For a robot's vacuum gripper: the plate that holds the suction cups over a carton of 440 × 375 mm and 12 kg, moved at 24 m/s², gravity included.

- Number: 800 a year.
- Datum: the plate's centre, x along the carton's length.
- Four bellows cups beneath, 78 across and 25 high, each with a hollow M12 stud 8 mm long.
- Each cup gets its own 6 mm hose from above, through an elbow fitting with an M12 thread 8 mm long.
- Two 30 mm square rails on top at y = ±45, with M8 threads at x = ±55.
- An ejector with its filter on top: x −196 to −166, y −105 to 90, M6 threads at (−181, −22) and (−181, 16).
- The plate must stay inside the carton's outline, so that cartons can be set side by side.

The plate itself can join each cup to its hose. Each cup screws in from below and its hose fitting from above, into the same M12 hole, so the vacuum needs no extra channel.

That settles the thickness: two 8 mm threads need 16 mm, and 20 leaves 4 between them. It is also ample for the 288 N that the carton asks.

The cups stand at x = ±100 and y = ±88, wide enough to steady the carton and well inside its edges. The plate is 400 × 260 mm, which leaves the carton 20 mm proud at each end and carries the ejector on one edge.

I laser-cut it from 6061, then drill and tap it in a jig, and anodise it. Rails and ejector are held from beneath through plain holes. The M8 heads stand 8 mm below the plate, well above the cups' lips.

The model, in build123d:

```python
"""Suction plate. The origin is at its centre in x and y, and on its underside in z; z points up to the rails."""

from collections import namedtuple
from math import acos, atan2, cos, hypot, pi, radians, sin, tan
from build123d import *

def box(x0, x1, y0, y1, r=0):
    return [(x0 + r, y0 + r, r), (x1 - r, y0 + r, r), (x1 - r, y1 - r, r), (x0 + r, y1 - r, r)]


def centred(a, b, r=0):
    return box(-a / 2, a / 2, -b / 2, b / 2, r)


LEFT, RIGHT = 1, -1
SIDES = (RIGHT, LEFT)
LEAD_IN = 0.8
PIPE_D = 9.728  # ISO 7, R 1/8
PITCH = {3: 0.5, 4: 0.7, 5: 0.8, 6: 1, 8: 1.25, PIPE_D: 0.907, 10: 1.5, 12: 1.75, 14: 2, 16: 2, 20: 1.5, 24: 3}
RAIL_Y = 45
SUCTION_PLATE = centred(400, 260, 12)
SUCTION_T = 20
CUPS = [(x, y) for x in (-100, 100) for y in (-88, 88)]
EJECTOR_X = -181
EJECTOR_HOLES = [(EJECTOR_X, y) for y in (-22, 16)]


def spots(at, points):
    return [at * Pos(*p) for p in points]


def each(places, piece):
    return [p * piece for p in places]


Cut = namedtuple("Cut", "kind name places d depth rough", defaults=(0,))
SEATS = ("seat", "bore", "pilot")


def tap_drill(d):
    return round(d - PITCH[d] + 0.001, 1)


def drilled_depth(cut):
    return cut.depth + (3 * PITCH[cut.d] if cut.kind == "tap" else 2 if cut.kind == "ream" else 0)


def outline(corners):
    """The face inside a line drawn taut round the corners."""
    pairs = list(zip(corners, corners[1:] + corners[:1]))
    normals = [atan2(b[1] - a[1], b[0] - a[0]) - acos((a[2] - b[2]) / hypot(b[0] - a[0], b[1] - a[1])) for a, b in pairs]
    rim = lambda c, n: (c[0] + c[2] * cos(n), c[1] + c[2] * sin(n))
    with BuildSketch() as sketch:
        with BuildLine():
            for (a, b), n, following in zip(pairs, normals, normals[1:] + normals[:1]):
                Line(rim(a, n), rim(b, n))
                if b[2]:
                    sweep_angle = (following - n) % (2 * pi) - (2 * pi if b[2] < 0 else 0)
                    ThreePointArc(rim(b, n), rim(b, n + sweep_angle / 2), rim(b, following))
        make_face()
    return sketch.face()


def prism(corners, plane, start, end, draft=0, edge=0):
    """An outline extruded along the plane's normal, narrowing by draft toward its end, where its edge is rounded."""
    way = plane.z_dir * (1 if end > start else -1)
    face = plane.offset(start) * outline(corners)
    with BuildPart() as part:
        extrude(face if face.normal_at().dot(way) > 0 else -face, abs(end - start), taper=draft)
        if edge:
            fillet(part.faces().sort_by(Axis((0, 0, 0), way))[-1].edges(), edge)
    return part.part


def revolved(profile):
    """The solid that a profile of (radius, z) sweeps about z."""
    with BuildPart() as part:
        with BuildSketch(Plane.XZ):
            Polygon(*[p for p, before in zip(profile, profile[-1:] + profile) if p != before], align=None)
        revolve(axis=Axis.Z)
    return part.part


def machine(cuts):
    """Takes faces, seats and holes out of the piece."""
    rooms = []
    for cut in cuts:
        if cut.kind == "pad":
            rooms += each(cut.places, prism(centred(*cut.d), Plane.XY, 0, cut.depth))
            continue
        r, low = cut.d / 2, -cut.depth
        if cut.kind == "face":
            profile = [(0, 0), (r, 0), (r, cut.depth), (0, cut.depth)]
        elif cut.kind == "cone":
            profile = [(0, low), (r, low), (r + cut.depth * tan(radians(30)), 0), (0, 0)]
        elif cut.kind in SEATS:
            profile = [(0, low), (r, low), (r, -LEAD_IN), (r + LEAD_IN, 0), (0, 0)]
        elif cut.kind == "groove":
            profile = [(0, low), (r, low), (r, -cut.rough), (0, -cut.rough)]
        elif cut.kind == "spigot":
            profile = [(r, low), (cut.rough / 2, low), (cut.rough / 2, 0), (r - LEAD_IN, 0), (r, -LEAD_IN)]
        elif cut.kind == "track":
            profile = [(cut.rough / 2, low), (r, low), (r, 0), (cut.rough / 2, 0)]
        elif cut.kind == "countersunk":
            profile = [(0, low), (r, low), (r, r - cut.rough / 2), (cut.rough / 2, 0), (0, 0)]
        elif cut.kind in ("sink", "counterbore"):
            profile = [(0, low), (r, low), (r, 0), (0, 0)]
        else:
            core, end = {"tap": tap_drill(cut.d) / 2 if cut.kind == "tap" else 0, "ream": r, "drill": r}[cut.kind], -drilled_depth(cut)
            profile = [(0, end - core / tan(radians(59))), (core, end), (core, low), (r, low), (r, 0), (0, 0)]
        rooms += each(cut.places, revolved(profile))
    add(rooms, mode=Mode.SUBTRACT)


RAIL_LOW_X = (-55, 55)
SUCTION_CUTS = [Cut("tap", "cups and fittings", spots(Pos(0, 0, SUCTION_T), CUPS), 12, SUCTION_T + 4),
                Cut("drill", "rail screws", [Pos(x, s * RAIL_Y, SUCTION_T) for x in RAIL_LOW_X for s in SIDES], 9, SUCTION_T + 1),
                Cut("drill", "ejector", spots(Pos(0, 0, SUCTION_T), EJECTOR_HOLES), 6.6, SUCTION_T + 1)]


def plate_blank(corners, thick):
    return prism(corners, Plane.XY, 0, thick)


with BuildPart() as part:
    add(plate_blank(SUCTION_PLATE, SUCTION_T))
    machine(SUCTION_CUTS)

result = part.part
```
